Inside the plastic mast of our robot something has to carry the load and guide the cables. Heights count from the deck's top.

It stands welded in a foot plate 9.5 mm thick with a round hole of 41.7 mm, over a 30 mm cable hole in the deck. Two hubs, bored 41.9 mm, steady the mast's shells on it at 288 to 308 and at 549 to 569.

Six leads arrive from the front at 38 mm, some with plugs that need a 16 mm hole, and one comes from below. Two leave at 473, one forward and one to the rear. The others go on upward, and the first of them turns off at 615, so stop short of that. Allow for 1.5 mm edge liners at each opening.

Someone may push the mast at 710 mm with 135 N, from any side. We build 40 a year.

A tube does both jobs, and the hubs and foot suit a stock size: 41.275 mm outside with a 2 mm wall, in 6061-T6. It is sawn to 592 mm, which passes the upper hub by 23 mm and ends below the first turn-off. Its holes are drilled in a jig.

The entry is 25 mm, in the front wall only. Lined, it keeps 22 mm, more than one plug needs, since six leads share it. The two exits at 473 are 19 mm and keep 16, just a plug.

At the foot the push gives 135 × 700/2,310 = 41 MPa. The entry is worse when the push comes from front or rear, since the missing wall then lies at the most stressed side: 135 × 672/1,150 is about 79 MPa. Aluminium beside a weld keeps roughly 100, so I leave the rear wall whole there.

The part in build123d (millimetres):

```python
"""Mast core."""

from build123d import *

DECK_Z = 330
CONDUIT_Z = 38
TURRET_Z = 803
CORE_D, CORE_WALL, CORE_TOP = 41.275, 2, 922
CORE_ENTRY, CORE_EXIT = (25, DECK_Z + CONDUIT_Z), (19, TURRET_Z)  # cable holes: diameter, height above the floor
X = Vector(1, 0, 0)
Y = Vector(0, 1, 0)
UP = (Align.CENTER, Align.CENTER, Align.MIN)
CUT = Mode.SUBTRACT


def facing(at, way, x_dir=None):
    """A place at a point whose z axis points along way."""
    way = Vector(way)
    return Location(Plane(Vector(at), x_dir=x_dir or (Y if abs(way.X) > 0.7 else X - way * way.X), z_dir=way))


def rod(diameter, start, end, places=(Location(),), mode=Mode.ADD):
    """A cylinder from start to end along the z axis of each place."""
    with Locations(*[place * Pos(0, 0, min(start, end)) for place in places]):
        Cylinder(diameter / 2, abs(end - start), align=UP, mode=mode)


def bore(diameter, start, end, places=(Location(),)):
    rod(diameter, start, end, places, CUT)


def on_front(points, y, way=-Y):
    return [facing((x, y, z), way) for x, z in points]


with BuildPart() as core:
    rod(CORE_D, 0, CORE_TOP - DECK_Z)
    bore(CORE_D - 2 * CORE_WALL, 0, CORE_TOP - DECK_Z)
    bore(CORE_ENTRY[0], 0, CORE_D, on_front([(0, CORE_ENTRY[1] - DECK_Z)], 0))
    bore(CORE_EXIT[0], -CORE_D, CORE_D, on_front([(0, CORE_EXIT[1] - DECK_Z)], 0))

result = core.part
```
